- Sits between a ring coil and the end wall of its plastic case, and stops the coil from turning, rattling or humming.
- The coil weighs about 140 g and hums at 100 Hz.
- Coil end, centred on the window axis: 38.8 mm bore, 53.2 mm outside, edges rounded to 2.75 mm.
- The case wall stands 1.35 mm from the coil end once the case is closed.
- Round the window, a sleeve and its root fillet reach a radius of 19.6 mm. The outer wall's fillet starts at 26.5 mm.
- Nothing else holds the coil against rotation.
- 200,000 a year, two to a transformer.

Something soft has to fill a 1.35 mm gap and grip both sides. A foam ring 2 mm thick is squeezed by a third there, which takes up moulding and winding tolerances. Adhesive on both faces stops the rotation.

The ring has a 40 mm bore and a 52 mm outside, so it lies flat on the wall clear of both fillets by at least 0.4 mm. The coil's end is truly flat over only 1.7 mm of its width. Pressed in by 0.65 mm, the foam also wraps the rounded edges and touches over about 5 mm.

It is cut from sheet with a steel-rule die. The 6 mm wide web is easy to cut and handle.

The model, in FreeCAD:

```python
"""Pad."""

import FreeCAD as App
import Part
from FreeCAD import Vector

PAD_ID, PAD_OD, PAD_T = 40, 52, 2  # drawn at its free thickness; the coil squeezes it by a third
bore = PAD_ID
outside = PAD_OD
height = PAD_T

pad = Part.makeCylinder(outside / 2, height)
hole = Part.makeCylinder(bore / 2, height + 2, Vector(0, 0, -1))

result = pad.cut(hole)
Part.show(result)
```
